We need 20,000 a year of a pinion that takes the drive from a servo's first wheel to its second. It turns on a 2 mm hardened pin and carries the first wheel, 1 mm thick with a 3.4 mm bore. Measured from that wheel's upper face, the driven wheel lies between 0.6 and 1.6 mm up, on 9 mm centres: 46 teeth, module 0.3, 20 degree pressure angle, profile shift -0.3, cut 0.03 mm thin. Another gear on the same pin begins at 2.05 mm, and a bush ends 1.05 mm below the face. Stall torque is 0.025 N m; the pinion runs greased at up to 5,500 rpm and goes on the pin wheel end first.

Sixty teeth fit the centres, so this gear has 14, shifted +0.3 to match the wheel and avoid undercut. Its 2 mm face covers the driven wheel fully and leaves 0.05 mm of end play under the next gear.

The tooth force is 0.025 / 0.0021 = 12 N, and the bore also runs on a hard pin, so the piece is 16MnCr5, turned, hobbed and case-hardened.

The wheel's seat is 3.42 mm across and 1 mm long, 0.02 mm tight in its bore. It lies below the 3.63 mm tooth roots, so the hob runs out over it without marking it, and the tooth ends form a shoulder for the wheel.

Hardening and pressing close the bore slightly; it is lapped back to 2.015 mm afterwards. Its lead-in is at the seat end, which meets the pin first.

CAD program (build123d, mm):

```python
"""First pinion, drawn upside down: its teeth stand on z = 0, the wheel's upper face comes at z = 2, and the wheel's seat lies above that."""

from math import acos, cos, degrees, pi, radians, sin, tan
from build123d import *

LEAD_IN = 0.3
PIN_BORE = 2.015  # hardening and the press of the wheel close it a little, so each compound gear is lapped back to this size
FINE_PINION = (0.3, 14, 0.3, 0.03)
PRESSURE_ANGLE = 20
PRESS = 0.02
WHEEL_1_B = 1
PINION_1_B = 2
SMALL_SPIGOT = 3.4
BASE = (Align.CENTER, Align.CENTER, Align.MIN)


def polar(r, angle):
    return r * cos(radians(angle)), r * sin(radians(angle))


def tip_d(gear):
    module, teeth, shift, _ = gear
    return module * (teeth + 2 + 2 * shift)


def root_d(gear):
    module, teeth, shift, _ = gear
    return module * (teeth - 2.5 + 2 * shift)


def toothed(gear):
    """Outline of involute teeth, one of them on +x."""
    module, teeth, shift, backlash = gear
    alpha, pitch_r = radians(PRESSURE_ANGLE), module * teeth / 2
    base_r, root_r, tip_r = pitch_r * cos(alpha), root_d(gear) / 2, tip_d(gear) / 2
    thick = module * (pi / 2 + 2 * shift * tan(alpha)) - backlash
    start_r = max(base_r, root_r)

    def half(r):
        roll = acos(min(base_r / r, 1))
        return degrees(thick / (2 * pitch_r) + tan(alpha) - alpha - tan(roll) + roll)

    radii = [start_r + (tip_r - start_r) * f for f in (0, 0.15, 0.4, 0.7, 1)]
    with BuildSketch(mode=Mode.PRIVATE) as outline:
        with BuildLine():
            for k in range(teeth):
                mid, pitch = k * 360 / teeth, 360 / teeth
                for side in (-1, 1):
                    Spline(*[polar(r, mid + side * half(r)) for r in radii])
                    if root_r < start_r:
                        Line(polar(root_r, mid + side * half(start_r)), polar(start_r, mid + side * half(start_r)))
                ThreePointArc(*[polar(tip_r, mid + a) for a in (-half(tip_r), 0, half(tip_r))])
                ThreePointArc(*[polar(root_r, mid + a) for a in (half(start_r), pitch / 2, pitch - half(start_r))])
        make_face()
    return outline.sketch


def turned(*corners):
    """The half section (radius, z) of a round piece, ready to revolve."""
    with BuildSketch(Plane.XZ, mode=Mode.PRIVATE) as section:
        Polygon(*corners, align=None)
    return section.sketch


def mouth(d, z, way, size=LEAD_IN):
    """The lead-in cone of a hole that starts at z and runs up (1) or down (-1)."""
    with BuildPart(mode=Mode.PRIVATE) as cone:
        revolve(turned((0, z), (d / 2 + size, z), (d / 2 - 0.1, z + way * (size + 0.1)), (0, z + way * (size + 0.1))), Axis.Z)
    return cone.part


gear = FINE_PINION
face = PINION_1_B
seat_d = SMALL_SPIGOT
seat_l = WHEEL_1_B
teeth_first = False

with BuildPart() as piece:
    with Locations((0, 0, face)):
        Cylinder((seat_d + PRESS) / 2, seat_l, align=BASE)
    chamfer(piece.edges().sort_by(Axis.Z)[-1], 0.15)
    extrude(toothed(gear), amount=face)
    Cylinder(PIN_BORE / 2, face + seat_l, align=BASE, mode=Mode.SUBTRACT)
    add(mouth(PIN_BORE, 0, 1) if teeth_first else mouth(PIN_BORE, face + seat_l, -1), mode=Mode.SUBTRACT)

result = piece.part
```
